- The rear of a mowing robot stands on two caster wheels. This part is the main body of the cross beam that carries them and rocks about a central pivot.
- Origin on the pivot's axis, which runs fore and aft (y); x across, z up; mm.
- Pivot: a steel sleeve, 45 outside and 96 long, centred at the origin.
- Swivels at x ±186: housings 60 in diameter rise through a seat at z -66. Their 88 mm flanges lie under that seat, each with four M6 threads on a 74 mm circle, at 45° to the axes.
- A yoke straddles the middle: its cheeks' inner faces are at y ±50.5, and its pads at z 44 above x ±52 to ±72. The beam rocks 12° each way.
- Load: 500 N, shared equally by the casters, with shocks of three times that. Each wheel trails its swivel by 22 mm and can swing outward.
- Outdoors, hosed down. 40 a year.

Both swivels need a flat seat below and the pivot needs two upright walls, so I fold a channel, open at the top. That leaves the housing screws within reach. It is 3 mm S235, laser cut, bent and MIG welded to its sleeve, then powder coated.

The base is 92 mm wide, and its underside is flat over 80 mm between the bends, whose outside radius is 6 mm. The 88 mm flanges stay within its width but pass the flat by 4 mm a side; their screws, 26 mm either side of the middle, clamp on the flat. The base clears the yoke's cheeks by 4.5 mm a side. At 474 mm long it reaches 51 mm past each swivel's axis. The walls rise 92 mm from the seat, so they close round the 45 mm sleeve, whose hole is 45.3 mm.

With its wheel swung outward, each caster bends the beam with 250 N x 208 mm = 52 N m at the pivot. Counting only the metal below the sleeve's holes, 2.96 cm³, that is 18 MPa, or 53 MPa in a shock. The base has a 60.4 mm hole for each housing and four 6.6 mm holes round it.

The model, in CadQuery:

```python
"""Beam. Here z counts from the ground, so the pivot's axis lies at z 411 (PIVOT_Z), not at 0; x and y start at the pivot's middle."""

import math
import cadquery as cq

SIDES = (1, -1)  # left, right
CLEAR = {3: 3.4, 4: 4.5, 5: 5.5, 6: 6.6, 8: 9, 10: 11}  # clearance holes
PLATE = 3
BEAM_HALF = 237
BEAM_W = 92
BEAM_LOW_Z = 345
BEAM_TOP_Z = 438
PIVOT_Z = 411
SLEEVE_D = 45
SWIVEL_X = 186
HOUSING_D = 60
HOUSING_PCD = 74


def grid(x, y):
    return [(i * x / 2, j * y / 2) for j in SIDES for i in SIDES]


HOUSING_SCREWS = grid(HOUSING_PCD / math.sqrt(2), HOUSING_PCD / math.sqrt(2))

height = BEAM_TOP_Z - 1 - BEAM_LOW_Z

# U channel, bent at an inside radius of PLATE
inside = (
    cq.Workplane("XY", origin=(0, 0, BEAM_LOW_Z + PLATE))
    .box(2 * BEAM_HALF, BEAM_W - 2 * PLATE, height - PLATE, centered=(True, True, False))
    .edges("|X and <Z")
    .fillet(PLATE)
)
beam = (
    cq.Workplane("XY", origin=(0, 0, BEAM_LOW_Z))
    .box(2 * BEAM_HALF, BEAM_W, height, centered=(True, True, False))
    .edges("|X and <Z")
    .fillet(2 * PLATE)
    .cut(inside)
)

# pivot sleeve, through both walls
sleeve = (
    cq.Workplane("XZ")
    .center(0, PIVOT_Z)
    .circle((SLEEVE_D + 0.3) / 2)
    .extrude(BEAM_W, both=True)
)

# swivel housings and their screws, through the floor
floor = cq.Workplane("XY", origin=(0, 0, BEAM_LOW_Z))
housings = (
    floor.pushPoints([(s * SWIVEL_X, 0) for s in SIDES])
    .circle((HOUSING_D + 0.4) / 2)
    .extrude(4, both=True)
)
screws = (
    floor.pushPoints([(s * SWIVEL_X + x, y) for s in SIDES for x, y in HOUSING_SCREWS])
    .circle(CLEAR[6] / 2)
    .extrude(4, both=True)
)

result = beam.cut(sleeve).cut(housings).cut(screws)
```
